- Seals a loose collar on a vacuum chamber. A robot sets the collar down and lifts it off again. Datum: the centre of the chamber's flat top.
- Chamber top: 150 x 110 mm, with an opening of 130 x 88 mm and corners of 4.2 mm radius.
- A microplate of 127.76 x 85.48 mm stands in the chamber, and is set in and lifted out through this opening.
- Collar: 146 x 106 mm outside, corners of 4 mm radius, open over the same 130 x 88 mm.
- Two 4 mm pins at (68, 48) and (-68, -48) stand 10 mm above the chamber. The collar's holes for them are 9 mm deep.
- Only the collar's light weight presses it at first; the vacuum then pulls it down.
- Wetted by solvents and buffers. It must stay on the chamber when the collar leaves.
- 60 a year.

The collar starts the seal with almost no force, so the gasket has to be very soft. I choose closed-cell foam, which yields at once and does not soak up liquid or let air through.

The thickness follows from the pins. Foam of 3 mm lets them enter the collar by 7 mm before the vacuum acts. If the vacuum squeezes it by a third, as I expect but must test, they enter 8 mm and stay 1 mm short of the holes' ends. Much thinner foam would leave less to take up an uneven collar.

The outline follows the collar, and the window follows the chamber's opening, so the rim is 8 to 9 mm wide and nothing overhangs the plate below. Two 4 mm holes fit round the pins. It is cut flat from sheet and glued to the chamber.

The model, in build123d:

```python
"""Manifold gasket."""

import math
from build123d import *

CUT = Mode.SUBTRACT


def middle(span):
    return (span[0] + span[1]) / 2


def about(centre, size):
    return centre - size / 2, centre + size / 2


def pointing(at, way):
    return Plane(Vector(at), z_dir=way).location


MANIFOLD_ROOM = (130, 88)
MANIFOLD_CORNER = 4.2  # clears the sharpest corner that ANSI/SLAS 1-2004 allows on the microplate
COLLAR_PIN = (4, 20)
COLLAR_PINS = [(68, 48), (-68, -48)]
COLLAR_SIZE = (146, 106, 27)
GASKET_T = 3


def spot(axis, a, b, level):
    return Vector({"x": (level, a, b), "y": (a, level, b), "z": (a, b, level)}[axis])


def profile(axis, outline, level=0):
    corners = [spot(axis, c[0], c[1], level) for c in outline]
    turns = []
    for k, corner in enumerate(corners):
        if len(outline[k]) < 3 or not outline[k][2]:
            turns.append([corner])
            continue
        back, on = (corners[k - 1] - corner).normalized(), (corners[(k + 1) % len(corners)] - corner).normalized()
        half, radius = math.radians(back.get_angle(on)) / 2, outline[k][2]
        leg, sag = radius / math.tan(half), radius / math.sin(half) - radius
        turns.append([corner + back * leg, corner + (back + on).normalized() * sag, corner + on * leg])
    edges = []
    for turn, following in zip(turns, turns[1:] + turns[:1]):
        if len(turn) == 3:
            edges.append(Edge.make_three_point_arc(*turn))
        if (following[0] - turn[-1]).length > 1e-6:
            edges.append(Edge.make_line(turn[-1], following[0]))
    return Face(Wire(edges))


def rectangle(a, b, radius=0):
    return [(a[0], b[0], radius), (a[1], b[0], radius), (a[1], b[1], radius), (a[0], b[1], radius)]


def prism(axis, outline, span, mode=Mode.ADD):
    extrude(profile(axis, outline, span[0]), amount=span[1] - span[0], dir=spot(axis, 0, 0, 1), mode=mode)


def windows(axis, outlines, span):
    extrude(Sketch([profile(axis, o, span[0]) for o in outlines]), amount=span[1] - span[0], dir=spot(axis, 0, 0, 1), mode=CUT)


def rounds(axis, centres, d, span, mode=Mode.ADD):
    with Locations(*[pointing(spot(axis, a, b, middle(span)), spot(axis, 0, 0, 1)) for a, b in centres]):
        Cylinder(d / 2, abs(span[1] - span[0]), mode=mode)


def holes(axis, centres, d, span):
    rounds(axis, centres, d, span, CUT)


def around(size, radius=0, grow=0):
    return rectangle(about(0, size[0] + grow), about(0, size[1] + grow), radius)


with BuildPart() as piece:
    prism("z", around(COLLAR_SIZE, 4), (0, GASKET_T))
    windows("z", [around(MANIFOLD_ROOM, MANIFOLD_CORNER)], (0, GASKET_T))
    holes("z", COLLAR_PINS, COLLAR_PIN[0], (0, GASKET_T))

result = piece.part
```
